Four M20 bolts hold the operator's cab to the chassis, and each needs a thread under the deck. One design should serve all four places.

Take the underside of the deck as datum. The deck has a 22 mm hole on the bolt's axis, and the bolt reaches 28 mm below the datum. At two places the flat top of a frame rail lies 60 mm below the datum. At the other two, the deck lies on a box beam with a 50 mm hole in its 10 mm top wall, and the beam's inner floor is 110 mm below the datum.

In a roll-over one bolt pulls with 120 kN. The parts under the deck stand in water when the machine wades, and the inside of the beam should not be opened to it through the thread. 40 pieces a year.

A plain round boss turned from S355 bar suits both places. Its length is 60 mm: on the rail it fills the space up to the deck, and in the box beam it hangs free, 50 mm above the floor.

The diameter is 49.8 mm, which enters the 50 mm hole with 0.2 mm of play, and a 1 mm chamfer leads it in. The weld into the 10 mm wall must end flush, as the deck lies on it. A square upper edge would leave that weld no groove: fused some 3 mm deep from above, it would take 120 kN at 120,000 / (π × 50 × 3) = 255 MPa in shear, and S355 yields at about 200. So the upper edge has a 6 mm chamfer at 45°; with this groove filled and ground flush, the weld takes the load at 120,000 / (π × 50 × 6) = 127 MPa. On the rail the groove stays empty, and the deck lies on the 37.8 mm flat inside it.

The M20 thread is 36 mm deep, 8 more than the bolt reaches. Over the 28 mm in use, the load is 68 MPa on the thread's cylinder. The drilled hole ends inside the boss, so no water passes through it into the beam.

The part in CadQuery (millimetres):

```python
"""Cab boss."""

import cadquery as cq

WELD_FIT = 0.2
RAIL = (150, 400, 10)
BEAM = (250, 200, 12)
BEAM_Z = 650
BEAM_TOP = BEAM_Z + BEAM[1] / 2
RAIL_TOP = BEAM_TOP + RAIL[1]
DECK_Z = 1220
DECK_T = 10
DECK_UNDER = DECK_Z - DECK_T
CAB_BOSS_D = 50
CAB_BOSS_GROOVE = 6  # for the weld into the beam's top wall, which is ground flush


def tapped(d, depth):
    """A blind hole with its drill point; the thread is plain, at the major diameter."""
    core = d - {8: 1.25, 10: 1.5, 12: 1.75, 16: 2, 20: 2.5}[d]
    drilled = depth + d / 2
    return turned([(0, 0), (d / 2, 0), (d / 2, -depth), (core / 2, -depth), (core / 2, -drilled), (0, -drilled - 0.3 * core)])


def turned(points):
    """Revolves (radius, z) points about z."""
    return cq.Workplane("XZ").polyline(points).close().revolve(360, (0, 0), (0, 1))


r, low = (CAB_BOSS_D - WELD_FIT) / 2, RAIL_TOP - DECK_UNDER
boss = turned([(0, low), (r - 1, low), (r, low + 1), (r, -CAB_BOSS_GROOVE), (r - CAB_BOSS_GROOVE, 0), (0, 0)])
boss = boss.cut(tapped(20, 36))

result = boss
```
